Background: a thigh cuff on a powered exoskeleton must follow the leg, so this joint lets it turn and tilt against the rail that carries it.

Heights are from the rail's face, toward the thigh:
- The rail's wall is glass-filled nylon, 2.2 mm thick and hollow behind. It has a round 6.6 mm hole and, 14 mm above that, a curved slot 5.9 mm wide that allows 15 degrees of turn each way.
- The cuff shell tilts on two 3 mm steel pins along the rail, at height 3.7. They reach in to 8.4 mm from the hole's centre, and the shell's lugs stand 18.2 mm from it.
- The shell's face lies at 5.7, with an opening 8.6 mm wide along the pins. Foam begins at 8.5.
- Tilt must end at 15 degrees each way.
- Load: 64 N, pushing or pulling.
- Sweat, dust and no lubricant.
- 4,000 a year.

Two slow, dry joints in one small block suit acetal, which slides well on both nylon and steel and doesn't mind sweat. It is moulded, with two slides for the pin holes.

The block is 15 mm wide and 36 mm long, so it fits between the shell's lugs with 0.2 mm at each end. A 6.4 mm stud passes through the rail's hole and ends 0.2 mm beyond the wall. A washer and a screw from behind can therefore be tight on the stud while the joint still turns. A 5.5 mm peg in the curved slot ends the turn.

The 3.2 mm pin holes carry each pin over 9.6 mm, so 32 N gives only about 1 MPa. Round the pins the block is a half barrel that stands in the shell's opening. On either side its top slopes away at 15 degrees, and the shell's face lands on these slopes at the end of the tilt.

CAD program (build123d, mm):

```python
"""Cuff swivel. z points to the thigh, and the rail's face lies at z = 7; y runs up the rail from the middle of its round hole."""

from functools import cache
from math import acos, cos, radians, sin, tan
from build123d import *

CUFF_TILT = 15
DRAFT = 1.5
RAIL = (18, 84, 7)
STUD_D, STUD_Z, PEG_D, PEG_UP = 6.4, 4.6, 5.5, 14
ROCK_X = 10.7
BARREL_R = 3.3
SWIVEL_L = 36
ROCK_PIN_D = 3
CUFF_FACE = 12.7


def polar(r, angle, centre=(0, 0)):
    return centre[0] + r * cos(radians(angle)), centre[1] + r * sin(radians(angle))


def rounded(points):
    """The corners of a polygon; one given as (x, y, radius) becomes the start, middle and end of its arc."""
    corners = []
    for k, (x, y, *radius) in enumerate(points):
        here = Vector(x, y)
        if not radius:
            corners.append([here])
            continue
        back, on = ((Vector(*points[n % len(points)][:2]) - here).normalized() for n in (k - 1, k + 1))
        half = acos(back.dot(on)) / 2
        reach, depth = radius[0] / tan(half), radius[0] / sin(half) - radius[0]
        corners.append([here + back * reach, here + (back + on).normalized() * depth, here + on * reach])
    return corners


def closed(runs):
    """The face inside a ring of points and three-point arcs."""
    edges = []
    for run, following in zip(runs, runs[1:] + runs[:1]):
        if len(run) == 3:
            edges.append(Edge.make_three_point_arc(*run))
        if (Vector(following[0]) - Vector(run[-1])).length > 1e-6:
            edges.append(Edge.make_line(run[-1], following[0]))
    face = Face(Wire(edges))
    return face if face.normal_at().Z > 0 else -face


def outline(points, z=0):
    return Pos(0, 0, z) * closed(rounded(points))


def oblong(x, y, w, h, r=0):
    return [(x + i * w / 2, y + j * h / 2, *([r] if r else [])) for i, j in ((-1, -1), (1, -1), (1, 1), (-1, 1))]


def arc(r, start, end, centre=(0, 0)):
    return [polar(r, angle, centre) for angle in (start, (start + end) / 2, end)]


def turned(profile):
    """The solid of a half section (radius, height) about z."""
    return Solid.revolve(Plane.XZ * outline(profile), 360, Axis.Z)


def peg(d, z0, z1, draft=0):
    """A round post that is d across at z0 and narrows toward z1."""
    return turned([(0, z0), (d / 2, z0), (d / 2 - abs(z1 - z0) * tan(radians(draft)), z1), (0, z1)])


def drafted(face, height, draft=DRAFT):
    """A level face drawn up or down by height; its sides lean in by draft."""
    face = face if height > 0 else -face
    return Solid.extrude_taper(face, (0, 0, height), draft) if draft else Solid.extrude(face, (0, 0, height))


def along_y(face, y0, y1):
    """A face drawn in (x, z), as a prism from y0 to y1."""
    return Solid.extrude(Pos(0, y0, 0) * (Plane.XZ * face), (0, y1 - y0, 0))


def cut(tool, *places):
    with Locations(*(places or [(0, 0, 0)])):
        add(tool, mode=Mode.SUBTRACT)


SWIVEL_Z = RAIL[2] + 0.2


def swivel_bores(length=15):
    return [Location((0, way * 3.5, ROCK_X), (-way * 90, 0, 0)) * peg(ROCK_PIN_D + 0.2, 0, length) for way in (-1, 1)]


@cache
def swivel_block():
    """Its sloping wings stop the shell's rocking."""
    wing = lambda x: (x, ROCK_X + (CUFF_FACE - ROCK_X) / cos(radians(CUFF_TILT)) - abs(x) * tan(radians(CUFF_TILT)))
    with BuildPart() as swivel:
        add(along_y(closed([[wing(-8)], [(-8, SWIVEL_Z)], [(8, SWIVEL_Z)], [wing(8)], [wing(0)]]), -20, 20))
        add(along_y(closed([arc(BARREL_R, 0, 180, (0, ROCK_X))]), -20, 20))
        add(drafted(outline(oblong(0, 0, 15, SWIVEL_L, 1), SWIVEL_Z), 8, 1), mode=Mode.INTERSECT)
        add([peg(STUD_D, SWIVEL_Z, STUD_Z), Pos(0, PEG_UP) * peg(PEG_D, SWIVEL_Z, SWIVEL_Z - 2.2)])
        cut(peg(2.3, STUD_Z, ROCK_X + BARREL_R))
    return swivel.part


with BuildPart() as swivel:
    add(swivel_block())
    cut(swivel_bores())

result = swivel.part
```
